- Closes an inspection opening in the shoulder housing of a robot arm. Through it a fitter looks at the crash buffers and changes them.
- Datum: the shoulder axis; u runs outward through the middle of the opening, v across it.
- Opening: u from 195 to 253 mm, v ±50 mm, in a flat iron face.
- Around it, all left as cast: the housing's outer wall at 259 mm radius; a conical wall at 198 mm radius, cut back to u = 195 along the opening; and ribs, 11 mm thick, at 22.5° to each side.
- The face beside both ends of the opening is solid and can be tapped.
- No load but its own weight. It keeps out chips and dust and need not be oil-tight.
- Opened rarely, with hand tools. 600 a year.

Nothing presses on this lid, so 3 mm mild steel is enough, laser-cut and painted.

The walls leave little room, and the outline follows them. The outer edge is an arc of 256.5 mm radius, 2.5 mm inside the housing's wall. With the screws in the middle of their slots, it overlaps the opening by 3.5 mm in the middle and falls about 0.4 mm short of the two outer corners. The inner edge is straight, at u = 196, 1 mm off the cut-back wall, and is pushed toward it when the lid is fitted. The narrow gaps that remain are acceptable for a dust cover. The sides slant outward and stay about 6 mm or more clear of the ribs.

The real overlap is at the ends, 18 mm or more, so the two M6 screws sit there, at v = ±63 mm. Two are enough for a flat lid this small, and a fitter has little to undo.

The walls are rough-cast and can easily stand 1.5 mm out of place. The inner one can then reach 0.5 mm past the lid's edge, and round 6.6 mm holes would let the lid shift by just 0.3 mm. So the two holes are slots, 6.6 mm wide and 10 mm long along u, and the lid shifts by 2 mm each way. The outer arc allows for the walls too: where they stand 1.5 mm toward each other, only 61 mm is left between them. An arc of 258 mm radius, 1 mm off the housing's wall, would make the lid 62 mm wide; with 256.5 mm it measures 60.5 mm. It is pushed toward the inner wall before the screws are tightened, which leaves a slit of 0.5 mm at most there. At the two outer corners of the opening, short gaps remain: about 1.4 mm where the inner wall stands true, and up to about 2.4 mm where it stands 1.5 mm back. Together they are still smaller in area than a slit of 1 mm along the inner edge.

The model, in build123d:

```python
"""Hatch lid."""

from collections import namedtuple
from math import acos, cos, radians, sin, tan
from build123d import *

X, Y, Z = Vector(1, 0, 0), Vector(0, 1, 0), Vector(0, 0, 1)
Holes = namedtuple("Holes", "plane spots d depth tap sink ream through lead", defaults=(0, None, False, False, 0))
BoltCircle = namedtuple("BoltCircle", "count d thread first")
Motor = namedtuple("Motor", "side corner flange stator brake resolver spigot bolts hole shaft shaft_length key rotor")
Reducer = namedtuple("Reducer", "length nose output body flange flange_from flange_to case_bolts output_bolts bore race o_ring hub", defaults=(0,))
BlockClamp = namedtuple("BlockClamp", "size rise bore screw")


def facing(origin, way, across=None):
    """The plane at origin whose normal is way."""
    return Plane(origin, across or (Y if abs(Vector(way).X) > 0.99 else X), way)


def backward(plane, offset=0):
    """The plane at that offset, looking the other way."""
    return Plane(plane.offset(offset).origin, plane.x_dir, -plane.z_dir)


def polar(r, angle):
    return (r * cos(radians(angle)), r * sin(radians(angle)))


def radial(centre, r, angle):
    """The plane that looks outward from a level cross axis, so many degrees above forward."""
    way = Vector(cos(radians(angle)), 0, sin(radians(angle)))
    return facing(centre + way * r, way, Y)


def ring_of(bolts):
    return [polar(bolts.d / 2, bolts.first + 360 * k / bolts.count) for k in range(bolts.count)]


def grid(us, vs):
    return [(u, v) for u in us for v in vs]


def sector(r0, r1, a0, a1, corner=0):
    """Corners of a ring sector; rounded corners lie beyond its angles."""
    def end(r, a, way):
        return (*(p + q for p, q in zip(polar(r, a), polar(corner, a + 90 * way))), corner)

    def arc(r):
        count = 1 + int((a1 - a0) // 180)
        half = (a1 - a0) / count / 2
        return [(*polar(r / cos(radians(half)), a0 + (2 * k + 1) * half), r) for k in range(count)]

    return [end(r0, a0, -1), end(r1, a0, -1), *arc(r1), end(r1, a1, 1), end(r0, a1, 1), *reversed(arc(r0))]


PAD = 20
SHOULDER_HEIGHT, SHOULDER_OFFSET = 815, 350
SHOULDER = Vector(SHOULDER_OFFSET, 0, PAD + SHOULDER_HEIGHT)
CLEAR = {3: 3.4, 4: 4.5, 5: 5.5, 6: 6.6, 8: 9, 10: 11, 12: 13.5, 16: 17.5, 20: 22}  # ISO 273 medium
GAUGE_THREAD = 10
GAUGE_SPOT_FACE = (22, 2)
GAUGE_LONG_REACH = 100
PIN_GUIDE, PIN_GUIDE_END = (7, 12), 62  # DIN 179, for the long pins


def gauge_holes(name, plane, wall=0, lead=0):
    """Spot face and thread for a gauge, through the wall; without a wall, they lead on to the seat of a pin guide."""
    face = GAUGE_SPOT_FACE[1]
    seat = Holes(plane.offset(face), [(0, 0)], GAUGE_THREAD, face + (wall or 24), face + (wall or 19), GAUGE_SPOT_FACE, through=bool(wall), lead=lead)
    return {f"{name} gauge": seat} | ({} if wall else {f"{name} guide": Holes(plane, [(0, 0)], PIN_GUIDE[0], PIN_GUIDE_END, ream=True, through=True)})


MAIN_MOTOR = Motor(155, 46, 14, 215, 50, 45, 130, BoltCircle(4, 165, 10, 45), 11, 32, 58, 10, 84)
MAIN_REDUCER = Reducer(140, 8, 280, 328, 370, 58, 88, BoltCircle(16, 348, 12, 11.25), BoltCircle(12, 210, 16, 15), 52, 18, (323, 3))
MOTOR_GAP = 35  # from a main reducer's back to its motor's flange
A1_Z = 430
TRACK_R = 220
TRACK_Z = 400
DOG_RECESS = 30
TRACK_LID = 10
A1_GAUGE = facing((*polar(244.5, 115), TRACK_Z + TRACK_LID + GAUGE_LONG_REACH), Z)
LOOP_R, LOOP_CLAMP_ANGLES = 324, (125, 125, 215, 255)  # the first clamp is on the base, the others are under the column
LOOP_CLAMP, BRANCH_CLAMP, MOTOR_CLAMP = BlockClamp((72, 30, 60), 30, 47.5, 29), BlockClamp((59, 30, 42), 21, 28, 20), BlockClamp((50, 30, 36), 18, 25, 16.5)


def clamp_spots(k):
    return [polar(LOOP_R + side * (LOOP_CLAMP if k < 2 else BRANCH_CLAMP).screw, LOOP_CLAMP_ANGLES[k]) for side in (-1, 1)]


CLAMP_FIXING = (20, 40)
CLAMP_SPOTS = grid((-CLAMP_FIXING[0], CLAMP_FIXING[0]), (-CLAMP_FIXING[1], CLAMP_FIXING[1]))
PLATE_FROM = 445
PLATE_WEB = 459
PLATE_TO = 475
PLATFORM_Z = 490
A1_MOTOR_Z = A1_Z + MAIN_REDUCER.length + MOTOR_GAP
HOUSING_R = 265
HOUSING_NEAR = -120
A2_Y = -100  # output face of the shoulder reducer
A2_MOTOR_Y = A2_Y + MAIN_REDUCER.length + MOTOR_GAP
A2_WALL_Y = A2_MOTOR_Y - 13
RIB_COUNT = 8
HOUSING_LUGS = [(57, 266, [(0, -92), (11, -92, 8), (26, 90, 16), (0, 90)]), (-29, 274, [(0, -105), (17, -105, 14), (30, -40, 60), (33, 85, 14), (0, 85)])]
LUG_AT = (-472, 748)
LUG_D = 124
BOARD_FACE = facing((0, -132, 0), -Y)
BOARD_POCKET_DEPTH = 72
BOARD_SPACER = 10
BOARD = facing((-386, BOARD_FACE.origin.Y + BOARD_POCKET_DEPTH - BOARD_SPACER, 588), -Y)
BOARD_SPOTS = grid((-53,), (-63, 0, 63)) + grid((35,), (-63, -21, 21, 63))
CONE_CLAMP = facing((-120, 118, A1_MOTOR_Z - 3), Z, Y)  # for the cables of the A1 and A2 motors
PEDESTAL = facing((168, -275, 528), (12, -5, 21), (0, -21, -5))
HEEL_ANGLE = HOUSING_LUGS[0][0]
HATCH_ANGLE, HATCH_Y, HATCH_LID_THICK = 180 / RIB_COUNT, 24, 3  # the front buffer stands before it with A2 at 19 degrees, the rear one at 50
HATCH_FACE = facing(SHOULDER + Y * HATCH_Y, Y, radial(SHOULDER, 0, HATCH_ANGLE).z_dir)
HATCH_LID = [(196, -68, 5), *sector(0, 256.5, -17.5, 17.5, 5)[1:4], (196, 68, 5)]
HATCH_SLOT = 10  # length along u: the lid shifts to suit the rough-cast walls
A1_PLANE = Plane.XY.offset(A1_Z)
A2_AXIS = facing(SHOULDER, Y)
A2_GAUGE = radial(SHOULDER - Y * 40, 281, HEEL_ANGLE)
COLUMN_HOLES = {
    "A1 case": Holes(backward(A1_PLANE, MAIN_REDUCER.flange_to), ring_of(MAIN_REDUCER.case_bolts), 12, 29, 23),
    "A1 motor": Holes(Plane.XY.offset(A1_MOTOR_Z), ring_of(MAIN_MOTOR.bolts), 10, 24, 19),
    "A2 case": Holes(A2_AXIS.offset(A2_WALL_Y), ring_of(MAIN_REDUCER.case_bolts), CLEAR[12], 74, sink=(22, 2), through=True),
    "A2 motor": Holes(A2_AXIS.offset(A2_MOTOR_Y), ring_of(MAIN_MOTOR.bolts), 10, 24, 19),
    "dog": Holes(facing((TRACK_R, 0, PLATE_FROM + DOG_RECESS), -Z), [(0, 0)], 16, 35, 29),
    "clamp": Holes(PEDESTAL, CLAMP_SPOTS, 6, 17, 13),
    "board cover": Holes(BOARD_FACE, [(-458, 509), (-262, 508), (-125, 645), (-125, 686), (-290, 687), (-459, 664)], 5, 14, 11),
    "plate cover": Holes(Plane.XY.offset(PLATE_TO), [(-384, -178), (-149, -352), (41, -357)], 6, 13, 11.5),
    "slot cover": Holes(Plane.XY.offset(PLATE_TO), [(-372, 98), (-331, 186)], 6, 16, 12),
    "cable clamps": Holes(facing(Z * PLATE_WEB, -Z), [(u, -v) for k in (1, 2, 3) for u, v in clamp_spots(k)], 6, 12, 10.5),
    "cone clamp": Holes(CONE_CLAMP, grid((-MOTOR_CLAMP.screw, MOTOR_CLAMP.screw), (0,)), 6, 16, 12),
    "board": Holes(BOARD.offset(-BOARD_SPACER), BOARD_SPOTS, 3, 10, 8),
    "A1 oil": Holes(Plane.XY.offset(A1_MOTOR_Z - 6), [polar(135, a) for a in (100, 160)], 12, 23, 23, sink=(20, 1), through=True),
    "A2 oil": Holes(A2_AXIS.offset(A2_WALL_Y), [polar(135, a) for a in (-67.5, 112.5)], 12, 16, 16, sink=(22, 1), through=True),
    "platform": Holes(Plane.XY.offset(PLATFORM_Z), [(-269, -248), (-170, -205)], 16, 22, 17),
    "platform pins": Holes(Plane.XY.offset(PLATFORM_Z), [(-236, -252), (-218, -204)], 8, 16),
    "lug": Holes(Plane.XY.offset(LUG_AT[1] + LUG_D / 2), [(-464, -70)], 10, 22, 17),
    "hatch": Holes(HATCH_FACE, grid((219,), (-63, 63)), 6, 16, 12),
    "rim": Holes(backward(A2_AXIS, HOUSING_NEAR), [polar(HOUSING_R - 8, -22)], 6, 12),
    **gauge_holes("A1", A1_GAUGE, lead=12), **gauge_holes("A2", A2_GAUGE, 28, 2),
}


def outline(corners):
    """A closed wire through corners (u, v), or (u, v, radius) where they are rounded."""
    points = [Vector(c[0], c[1]) for c in corners]
    ends, edges = [], []
    for k, (corner, p) in enumerate(zip(corners, points)):
        r = corner[2] if len(corner) > 2 else 0
        a, b = (points[k - 1] - p).normalized(), (points[(k + 1) % len(points)] - p).normalized()
        half = acos(max(-1, min(1, a.dot(b)))) / 2
        reach = r / tan(half)
        ends.append((p + a * reach, p + (a + b).normalized() * (r / sin(half) - r) if r else None, p + b * reach))
    for k, (start, middle, end) in enumerate(ends):
        following = ends[(k + 1) % len(ends)][0]
        if middle:
            edges.append(Edge.make_three_point_arc(start, middle, end))
        if (following - end).length > 1e-6:
            assert (following - end).dot(points[(k + 1) % len(ends)] - points[k]) > 0, f"the radius at {corners[k]} is too large"
            edges.append(Edge.make_line(end, following))
    return Wire(edges)


corners = HATCH_LID
thick = HATCH_LID_THICK
slots = [(HATCH_SLOT, CLEAR[6], COLUMN_HOLES["hatch"].spots)]
windows = ()

with BuildPart() as piece:
    with BuildSketch():
        add(Face(outline(corners)))
        for length, d, spots in slots:
            with Locations(*spots):
                SlotOverall(length, d, mode=Mode.SUBTRACT)
        for window in windows:
            add(window, mode=Mode.SUBTRACT)
    extrude(amount=thick)

result = piece.part
```
